The fuselage of a 40 kg drone hangs at its front on two pegs that stick out of the wing. Inside the wing, two cross walls hold those pegs. This is the front one.

Datum: the wing's chord plane, its middle and its leading edge.
- Front face 64 mm behind the leading edge; the skins' insides lie 35 mm above and 16 mm below the chord plane there.
- Two ribs, 6 mm thick, have their inner faces at ±115 mm. Each has a mortise 16.1 mm high and 6.1 wide, centred 10 mm up.
- Pegs: 10 mm across, at ±70 mm, 10 mm up. They run on to the rear wall, whose middle is 38 mm behind this one's.
- The fuselage bears on them 7 mm ahead of this wall's middle. At 3 g it weighs 824 N; let the pegs take it all.
- Dry, bonded in place. One per aircraft, 100 a year.

Each peg takes 412 N ahead of the wall, and the lever over the rear wall raises that here to 412 × 45/38 = 488 N. In 6 mm plywood the peg presses with 488/(10 × 6) = 8.1 MPa, which birch carries. The thickness also suits the ribs' mortises. A laser cuts the whole part in one pass.

Glue alone on the end faces would have to carry the fuselage in shear. So a 16 mm tenon at each end enters its rib; its 96 mm² see 5.1 MPa, with the bond in reserve.

Between the pegs the wall only bends, by 488 N × 45 mm = 22 N m. That lets me take out a slot of 100 × 28 mm in the middle, which saves about 11 g. Some 11 mm of wood remain above and below it, at 10 MPa, and 15 mm beside each peg. The peg holes are 10.1 mm, to leave room for glue.

The part in CadQuery (millimetres):

```python
"""Pod web front, laid flat: x runs along the span from the wing's middle, y up from the chord plane, z aft from the wall's front face."""

import math
import cadquery as cq

SEAM = 0.075  # half the bond line between two half shells
BOND = 0.08  # bond line round ribs, frames and blocks
SKIN = 0.8  # birch aircraft plywood, sealed on both faces: it grows with heat as little as the ribs, and with its grain at 45 degrees it carries the twist between the booms
EDGE = 0.75  # half the trailing edge's thickness, where the skins are bonded together
WING_UPPER, WING_LOWER = (0.1, 0.32, 0.72), (0.04, 0.15, 0.28)  # height, crest, start of the straight flank, in chords
ROOT_CHORD = 400
POD_NOTCH = (115, -64)
WEB = 6
WEB_TAB = 16  # height of the front webs' tenons in the root ribs
PEG_D = 10
POD_PEG = (70, 10)
SIDES = (-1, 1)


def ordinate(u, chord, side):
    """Height and slope of one side at u chords: a round nose, a parabola over the crest, a straight flank."""
    top, crest, straight = side[0] * chord, side[1], side[2]
    if u < crest:
        t = u / crest
        return (top + EDGE) * (1.5 * t ** 0.5 - 0.5 * t ** 1.5), (top + EDGE) * 0.75 * (1 - t) / max(t, 1e-18) ** 0.5 / crest / chord
    k = top / ((straight - crest) * (2 - straight - crest))
    if u < straight:
        return EDGE + top - k * (u - crest) ** 2, -2 * k * (u - crest) / chord
    return EDGE + 2 * k * (straight - crest) * (1 - u), -2 * k * (straight - crest) / chord


def height(y, up, inset=0.0):
    z, slope = ordinate(-y / ROOT_CHORD, ROOT_CHORD, WING_UPPER if up > 0 else WING_LOWER)
    return up * (z - inset * math.hypot(1, slope) + SEAM)


def web_middle(y):
    """Height of the middle of the centre wing's section at the web whose front is at y."""
    return round(sum(height(y, up) for up in SIDES) / 2)


half, y = POD_NOTCH
top, bottom = (up * min(up * height(v, up, SKIN + BOND) for v in (y, y - WEB)) for up in (1, -1))
middle = web_middle(y)

result = (
    cq.Workplane("XY")
    .moveTo(0, (top + bottom) / 2)
    .rect(2 * half - 0.1, top - bottom)
    .extrude(WEB)
    .moveTo(0, middle)
    .rect(2 * (half + WEB) - 0.1, WEB_TAB)
    .extrude(WEB)
    .pushPoints([(s * POD_PEG[0], POD_PEG[1]) for s in SIDES])
    .circle(PEG_D / 2 + 0.05)
    .cutBlind(WEB)
    .moveTo(0, middle)
    .slot2D(100, 28)
    .cutBlind(WEB)
)
```
